Lid for a grinder's oil tank, 200 a year; it carries the pump set. Datum: centre of the tank's rim, 700 (x) by 536 (y) outside.

- To the rim: M8 at (±122, ±252) and (±334, 0); M8 eye bolts at (±334, ±250).
- Motor and pump, 38 kg, 15 N m: M10 at x = -30 and 110, y = ±80.
- Cooler: M8 at (269, -123) and (269, 188).
- Suction at (-128, 190): a 60 mm strainer passes through; its flange has four M5 on an 80 circle, on the axes.
- Return at (188, 140): grommet for a 24 hole.
- Two 28 mm pipes at (170, -200) and (-30, -140).
- Filler at (-250, 190): neck 48, three M4 on a 73 circle, first at +y.
- Cable mount: M4 at (290, -175).

Oil outside, vibration from the motor.

The lid is a machine bed as much as a cover, so stiffness sets its thickness. Held at its edges, a 5 mm plate sags about 0.6 mm at most under 38 kg in the middle; 3 mm would sag nearly five times as much. Five millimetres also give the M4 and M5 threads enough turns.

It is plain S235, laser cut, with the small holes tapped in a jig, then painted. All openings come in the same cut, so they cost next to nothing.

The plate is 702 x 540, so it stands 1 to 2 over the rim and oil drips off outside. The suction hole is 66, which lets the 60 strainer be drawn out without lifting the lid. The filler has 52 for its 48 neck. The two 28 pipes sit in 28.2 holes, close enough to be welded in. Motor and cooler get clearance holes, with nuts welded underneath, since nobody can reach there once the lid is on.

CAD program (FreeCAD, mm):

```python
"""Oil tank lid. x and y run from the centre of the tank's rim; z = 0 is the lid's top, 5 above the rim."""

import math
import FreeCAD as App
import Part
from FreeCAD import Vector

CLEARANCE = {8: 9, 10: 11}  # ISO 273 medium


def polar(r, degrees):
    return r * math.cos(math.radians(degrees)), r * math.sin(math.radians(degrees))


def ring_of(d, count, start=0):
    return [polar(d / 2, start + 360 * k / count) for k in range(count)]


def both(size):
    return -size, size


def grid(xs, ys):
    return [(x, y) for x in xs for y in ys]


OIL_HALF = (350, 268)
OIL_LID_T = 5
OIL_LID_SCREWS = [*grid(both(122), both(252)), *grid(both(334), [0])]
EYE_BOLTS = grid(both(334), both(250))
PUMP_MOTOR_SCREWS = grid((-30, 110), both(80))  # IEC 100L feet
SUCTION_AT = (-128, 190)
DROP_PIPE_D = 28
DROP_PIPE_PLACES = [(170, -200), (-30, -140)]
SUCTION_SCREWS = [(SUCTION_AT[0] + x, SUCTION_AT[1] + y) for x, y in ring_of(80, 4)]
FILLER = (-250, 190)
FILLER_SCREWS = [(FILLER[0] + x, FILLER[1] + y) for x, y in ring_of(73, 3, 90)]
COOLER_X = (245, 293)
COOLER_Y = (-110, 175)
COOLER_SCREWS = grid([sum(COOLER_X) / 2], (COOLER_Y[0] - 13, COOLER_Y[1] + 13))
RETURN_AT = (188, 140)
RETURN_D = 18
GROMMET_WALL = 3
TIE_SCREWS = [(290, -175)]


def rods(places, d):
    """Cylinders that reach through the lid at places (x, y)."""
    return [Part.makeCylinder(d / 2, OIL_LID_T + 2, Vector(x, y, -OIL_LID_T - 1)) for x, y in places]


half_x, half_y = OIL_HALF[0] + 1, OIL_HALF[1] + 2
lid = Part.makeBox(2 * half_x, 2 * half_y, OIL_LID_T, Vector(-half_x, -half_y, -OIL_LID_T))
lid = lid.makeFillet(3, [e for e in lid.Edges if e.BoundBox.ZLength > OIL_LID_T / 2])

holes = [
    *rods([SUCTION_AT], 66),
    *rods([RETURN_AT], RETURN_D + 2 * GROMMET_WALL),
    *rods([FILLER], 52),
    *rods(DROP_PIPE_PLACES, DROP_PIPE_D + 0.2),
]

# Clearance holes
holes += rods(OIL_LID_SCREWS + EYE_BOLTS + COOLER_SCREWS, CLEARANCE[8])
holes += rods(PUMP_MOTOR_SCREWS, CLEARANCE[10])

# Tapped holes, at the major diameter
holes += rods(SUCTION_SCREWS, 5)
holes += rods(FILLER_SCREWS + TIE_SCREWS, 4)

result = lid.cut(Part.makeCompound(holes))
Part.show(result)
```
